The cable room in a welding robot's cast base has a window on each side, 96 mm wide and 54 high, through which a fitter reaches the harness and a grease nipple; each window needs a removable cover, 1,000 a year. Around it lies a flat milled face, 138 wide, which runs from 55 below the window's centre to 85 above. It has four M5 threads, 8 deep, on a rectangle of 114 by 72 about that centre. The cover must keep out spatter and grinding dust, is bedded in sealant, and has to stand a knock from a boot or a dropped tool.

Nothing here carries load, so a flat plate does the job: 2 mm DC01 steel, cut by laser, deburred and painted. Steel stands spatter and knocks, and a flat blank needs no tool.

The plate is 128 by 92. It laps the window by 16 mm at the sides and 19 above and below, which leaves a broad band for the sealant, and it stays 5 mm inside the face at each side. The screw holes sit 9 mm outside the window's edges and at least 7 mm from the plate's own.

They are 5.5 mm for M5, so the plate drops on without being forced. The corners have a radius of 5 so that they do not catch a hand or a cable. The plate is symmetrical, so one blank fits both sides of the base either way up.

The part in CadQuery (millimetres):

```python
"""Base hatch."""

import cadquery as cq

SHEET = 2
CLEAR = {3: 3.4, 4: 4.5, 5: 5.5, 6: 6.6, 8: 9, 10: 11, 12: 13.5, 14: 15.5, 16: 18}
HATCH = (128, 92)
HATCH_SCREWS = (114, 72)

result = (
    cq.Workplane("XY")
    .box(*HATCH, SHEET, centered=(True, True, False))
    .edges("|Z")
    .fillet(5)
    .faces(">Z")
    .workplane(origin=(0, 0, SHEET))
    .rarray(*HATCH_SCREWS, 2, 2)
    .hole(CLEAR[5])
)
```
